Design the shaft of a flooded, water-lubricated thruster motor. Measure from the back end of the rotor hub.

- Hub, of anodised aluminium 6061-T6: 5 mm bore from 0 to 8.85 mm. The shaft is pressed in and must not pull out under 40 N.
- Two plastic sleeves, from 9 to 14 mm and from 38 to 43 mm. Once pressed into their housing they measure 4.97 and 4.99 mm, and the tighter one closes by another 0.03 mm when wet and warm.
- A bought collar, 5 mm bore and 6 mm wide, sits from 43.15 mm on and is held by an M3 set screw. It takes the reverse thrust.
- 3,300 rpm in both directions, in salt water with fine silt.
- Motor torque goes from hub to propeller and not through the shaft.

Yearly need: 480.

Plastic sleeves that close up when wet seize on a full 5 mm shaft. I grind the journal to 4.90 mm: that leaves 0.07 and 0.09 mm of play dry, and still 0.04 mm in the tighter sleeve when it is wet and warm.

The hub end is knurled up to 5.03 mm, which gives 0.03 mm of press in the 5 mm bore. The change of diameter lies at the hub's front face, so the knurl never reaches a sleeve. The knurl holds the 40 N of reverse thrust on its way to the collar.

Overall length is 50 mm, which passes the collar by 0.85 mm. A 0.4 mm chamfer at that end leads the shaft through the sleeves without shaving them.

316 stands moving salt water without a coating, which would wear off in the bearings. In still salt water it can pit in the narrow gaps under the collar and the sleeves, so the thruster is rinsed with fresh water after each dive. It is passivated after grinding. The knurl cuts through the hub's anodising, so the shaft is pressed in with jointing compound, which keeps salt water from eating the bare aluminium and loosening the press.

The model, in CadQuery:

```python
"""Shaft. Knurled where it is pressed into the rotor hub, and free in the sleeves. The knurl is drawn as a plain cylinder of its outer diameter.

z = 0 is the middle of the shaft, 25 mm from the hub's back end; z points toward the collar.
"""

import cadquery as cq

SHAFT_D, SHAFT_Z, SHAFT_PLAY, SHAFT_PRESS = 5, (-25, 25), 0.1, 0.03
TUBE_END_Z = -15
SLEEVE_FLANGE = (11, 1)
END_PLAY = 0.15


def turned(profile):
    """A revolve about z, from (radius, z) corners."""
    return cq.Workplane("XZ").polyline(profile).close().revolve(360, (0, 0), (0, 1))


HUB_THRUST_Z = TUBE_END_Z - SLEEVE_FLANGE[1] - END_PLAY
SHAFT = [(0, SHAFT_Z[1]), ((SHAFT_D - SHAFT_PLAY) / 2 - 0.4, SHAFT_Z[1]), ((SHAFT_D - SHAFT_PLAY) / 2, SHAFT_Z[1] - 0.4), ((SHAFT_D - SHAFT_PLAY) / 2, HUB_THRUST_Z),
         ((SHAFT_D + SHAFT_PRESS) / 2, HUB_THRUST_Z - 0.4), ((SHAFT_D + SHAFT_PRESS) / 2, SHAFT_Z[0]), (0, SHAFT_Z[0])]

shaft = turned(SHAFT)

result = shaft
```
